- A 40 kg water chiller stands on its own castors inside a cabinet that is itself rolled into place. Two of these brackets, 320 mm apart, stop it from rolling.
- Datum: an M5 thread in the chiller's upright back.
- The other fixing is an M5 thread in a slotted rail, 50 mm higher. The rail's face is parallel to the chiller's back and 110 mm behind it. The rail is 40 mm high, centred on that thread.
- The rail's screw goes in before the chiller arrives. The chiller's screw is driven afterwards, from behind, with a straight key.
- Water fittings begin 25 mm to one side of the datum.
- Load: a jolt of 0.3 g, 40 × 9.81 × 0.3 = 118 N, or 59 N on each bracket, toward or away from the rail.
- Quantity: 120 a year.

The two faces are parallel, 110 mm apart and at different heights, so a strip with two opposite bends joins them. It is laser-cut from 2 mm galvanised steel and folded, which needs no tool of its own and no paint.

The lower leg lies flat on the chiller and the upper one flat on the rail, each with one 5.5 mm hole 14 mm from its end. The arm between them runs 20 mm above the chiller's screw. That screw's axis is 30 mm below the rail's underside, so a key passes straight in under both. The rail's screw has its head on the chiller's side, where there is room until the chiller is rolled in.

At 40 mm wide the bracket stays 5 mm clear of the water fittings. The upper bend is the weakest place: 59 N × 29 mm = 1.7 N m on 40 × 2²/6 = 26.7 mm³ gives 64 N/mm², which mild steel sheet carries without setting.

The part in CadQuery (millimetres):

```python
"""Chiller bracket. From the chiller's back to the inner rail, so that it can't roll."""

import cadquery as cq
from cadquery.selectors import NearestToPointSelector as Nearest

CELL = 40
HALF = CELL / 2
CLEAR = {3: 3.4, 4: 4.5, 5: 5.5, 6: 6.6, 8: 9}  # clearance holes
PLATE = 2
MID_Z = 285
WALL_Y = 160  # middle of the rail, front to back
CHILLER_YS = (-370, 30)
CHILLER_LUG_Z = 235


reach, rise = WALL_Y - HALF - PLATE - CHILLER_YS[1], MID_Z - CHILLER_LUG_Z

bracket = (
    cq.Workplane("YZ")
    .polyline([
        (reach, rise + 14),
        (reach, 22),
        (0, 22),
        (0, -14),
        (PLATE, -14),
        (PLATE, 22 - PLATE),
        (reach + PLATE, 22 - PLATE),
        (reach + PLATE, rise + 14),
    ])
    .close()
    .extrude(HALF, both=True)
)

# inner, then outer radii of the bends
bracket = bracket.edges(Nearest((0, reach, 22)) + Nearest((0, PLATE, 22 - PLATE))).fillet(PLATE)
bracket = bracket.edges(Nearest((0, 0, 22)) + Nearest((0, reach + PLATE, 22 - PLATE))).fillet(2 * PLATE)

holes = (
    cq.Workplane("XZ")
    .pushPoints([(0, 0), (0, rise)])
    .circle(CLEAR[5] / 2)
    .extrude(-(reach + PLATE))
)

result = bracket.cut(holes)
```
